Six small brackets hold a tempered glass pane, 5 mm thick and 2.7 kg, inside a welded frame of 30 mm square tube on a foundry machine. Each is welded to the tube's inner face and offers a fixing point 32 mm in from that face, for an M5 x 12 button screw that passes through the pane and a 1 mm nylon washer on each side of it. No loose nut should be needed, because the rear is hard to reach. The points must match holes already in the glass, which cannot be adjusted, and the pane sees knocks and some heat. That makes 240 brackets a year.

The screw has 12 mm of length, and pane and washers use 7, so 5 mm is left for thread. A 5 mm thick tab uses all of it, and a thread in the tab itself does away with the nut.

I laser-cut the tab from S235 plate, 26 wide and 45 long. The screw sits 32 mm from the welded edge, which leaves 13 mm beyond it and as much to each side. The two free corners are rounded at 3 mm, because they lie behind glass and get touched in cleaning. The welded edge stays square and gives a 26 mm seam.

Glass holes forgive little, and six separately welded tabs won't land exactly. The hole is therefore drilled in a jig when the frame is finished, so that its place doesn't depend on the weld.

CAD program (CadQuery, mm):

```python
"""Pane tab."""

import cadquery as cq

TAB_W = 26
TAB_L = 45
TAB_T = 5
TAB_HOLE = 32

tab = (
    cq.Workplane("XY")
    .box(TAB_W, TAB_L, TAB_T, centered=(True, False, False))
    .edges("|Z and >Y")
    .fillet(3)
    .faces(">Z")
    .workplane(origin=(0, TAB_HOLE, TAB_T))
    .hole(5)
)

result = tab
```
